- Holds a bundle of six cables and hoses where it enters a robot's lower arm.
- Datum: midpoint between two M5 threads, 18 mm apart, on a flat round pad 32 mm across.
- The bundle runs parallel to the pad, square to the line through the threads. Its middle lies 62 mm above the pad.
- A slit rubber bush grips the lines. Its neck is 38 mm across, with a groove for a 3 mm sheet.
- The thickest line is 11 mm. Lines are laid in sideways, because their plugs are already on.
- Load: the bundle's weight and its bending as the arm swings through 205°.
- 300 a year; indoors, dusty.

The bush wants a 3 mm sheet that stands square to the bundle, and the pad wants a foot. One strip of 3 mm S235, laser cut and folded once, does both.

The leg is 50 mm wide and ends in a round eye with a 38 mm hole, which leaves 6 mm of steel around the bush. A 12 mm slit opens the eye at the top, so the 11 mm line passes and no plug has to come off. The bush then closes the gap. The leg stands 17 mm from the screws, which leaves room for a key beside it. The foot runs on 9 mm behind the screws, to steady the tall leg when the bundle pulls. Its two 5.5 mm holes are cut with the outline. Powder coating covers the cut edges.

CAD program (build123d, mm):

```python
"""Tall guide."""

from build123d import *

CLEAR = {3: 3.4, 4: 4.5, 5: 5.5, 6: 6.6, 8: 9, 10: 11, 12: 13.5, 16: 18}
GUIDE_W, GUIDE_T, GUIDE_TOE, GUIDE_LEG, GUIDE_SCREWS, GUIDE_HOLE = 50, 3, 9, 17, 18, 38
GUIDE_SLIT = 12  # the lines are laid in one by one, with their plugs on
TALL_GUIDE = 62


def facing(origin, out, across=None):
    """The plane of a face that looks toward out. Its x is the piece's X, or Y on a face that looks along X."""
    return Plane(origin, x_dir=across or ((0, 1, 0) if out[0] else (1, 0, 0)), z_dir=out)


RIGHT = (0, -1, 0)
FORWARD = (1, 0, 0)
ON_FACE = (Align.CENTER, Align.CENTER, Align.MIN)


def polygon(points):
    """A sketch through (x, y) or (x, y, radius of that corner)."""
    with BuildSketch() as sketch:
        Polygon(*[p[:2] for p in points], align=None)
        for p in points:
            if len(p) > 2:
                fillet(sketch.vertices().sort_by_distance((*p[:2], 0))[0], p[2])
    face = sketch.sketch.face()
    return face if face.normal_at().Z > 0 else -face


def round_box(w, h, r, x=0, y=0):
    with BuildSketch() as sketch:
        with Locations((x, y)):
            RectangleRounded(w, h, r)
    return sketch.sketch.face()


def rod(on, d, low, high, at=((0, 0),), mode=Mode.ADD):
    """Cylinders along the normal of a plane, from one height to another."""
    with Locations(*[on.location * Pos(x, y, low) for x, y in at]):
        Cylinder(d / 2, high - low, align=ON_FACE, mode=mode)


def prism(on, face, low, high, mode=Mode.ADD):
    extrude(on.offset(low) * face, high - low, dir=on.z_dir, mode=mode)


ORIGIN = (0, 0, 0)
SIDE = facing(ORIGIN, RIGHT)  # seen from the right: x forward, y up
ALONG = facing(ORIGIN, FORWARD)  # seen from the front: x to the left, y up


def guide_screws():
    return [(-GUIDE_SCREWS / 2, 0), (GUIDE_SCREWS / 2, 0)]


eye = TALL_GUIDE

with BuildPart() as part:
    t, leg = GUIDE_T, GUIDE_LEG
    prism(ALONG, polygon([(-GUIDE_TOE, 0), (leg + t, 0, 2 * t), (leg + t, eye), (leg, eye), (leg, t, t), (-GUIDE_TOE, t)]), -GUIDE_W / 2, GUIDE_W / 2)
    rod(SIDE, GUIDE_W, -leg - t, -leg, [(0, eye)])
    rod(SIDE, GUIDE_HOLE, -leg - t, -leg, [(0, eye)], Mode.SUBTRACT)
    prism(SIDE, round_box(GUIDE_SLIT, GUIDE_W, 1, 0, eye + GUIDE_W / 2), -leg - t, -leg, Mode.SUBTRACT)
    rod(Plane.XY, CLEAR[5], 0, t, guide_screws(), Mode.SUBTRACT)

result = part.part
```
